A snow thrower's travel speed is set by a wheel that rolls on the face of a flat aluminium disc. We need the wheel's replaceable tread.

- The wheel is 140 mm across, new.
- It is built from two dished steel plates, screwed together face to face. From 52 mm radius each slopes away from the middle plane at 25 degrees, to a rim at 64 mm radius.
- The disc presses on the tread with up to 250 N. The tread passes on 11 Nm before it slips, and runs at up to 915 rpm.
- It slides sideways across the disc when the operator changes speed.
- It must not turn between the plates, and the steel must not reach the disc before the tread is well worn.
- Frost to summer storage. 50,000 a year, plus spares.

Grip on bare aluminium calls for rubber. I choose natural rubber, compression moulded as one closed ring with no core or insert.

Its section is a wedge that fills the V between the plates: 4.3 mm wide at 56 mm radius and 11.8 mm at the rim. It is 0.3 mm fuller than the V on each side, so tightening the wheel's screws squeezes it and stops it turning. The disc's pressure pushes it deeper into the V, which tightens it further.

The tread stands 6 mm beyond the plates' rims, and that is the wear allowance. Its corners are rounded by 4 mm, so that the wheel slides across the disc without an edge digging in.

The ring starts 4 mm outside the place where the plates begin to part. It never touches their bend, and the squeeze falls on the straight slopes.

CAD program (FreeCAD, mm):

```python
"""Friction ring. Its wedge is squeezed between the plates."""

from math import radians, sqrt, tan
import FreeCAD as App
import Part
from FreeCAD import Vector

WHEEL_R = 70
PLATE_FLAT, PLATE_SLOPE = WHEEL_R - 18, 25

wide = lambda r: (r - PLATE_FLAT) * tan(radians(PLATE_SLOPE)) + 0.3

inner, outer = wide(WHEEL_R - 14), wide(WHEEL_R - 6)
rim_r = 4

rim_x, rim_z = WHEEL_R - rim_r, outer - rim_r  # centre of the upper rim arc
diag = rim_r / sqrt(2)

lower = Part.makePolygon([
    Vector(WHEEL_R - 14, 0, -inner),
    Vector(WHEEL_R - 6, 0, -outer),
    Vector(rim_x, 0, -outer),
])
lower_arc = Part.Arc(
    Vector(rim_x, 0, -outer),
    Vector(rim_x + diag, 0, -rim_z - diag),
    Vector(WHEEL_R, 0, -rim_z),
).toShape()
rim = Part.makeLine(Vector(WHEEL_R, 0, -rim_z), Vector(WHEEL_R, 0, rim_z))
upper_arc = Part.Arc(
    Vector(WHEEL_R, 0, rim_z),
    Vector(rim_x + diag, 0, rim_z + diag),
    Vector(rim_x, 0, outer),
).toShape()
upper = Part.makePolygon([
    Vector(rim_x, 0, outer),
    Vector(WHEEL_R - 6, 0, outer),
    Vector(WHEEL_R - 14, 0, inner),
    Vector(WHEEL_R - 14, 0, -inner),
])

profile = Part.Wire(lower.Edges + [lower_arc, rim, upper_arc] + upper.Edges)
result = Part.Face(profile).revolve(Vector(0, 0, 0), Vector(0, 0, 1), 360)
Part.show(result)
```
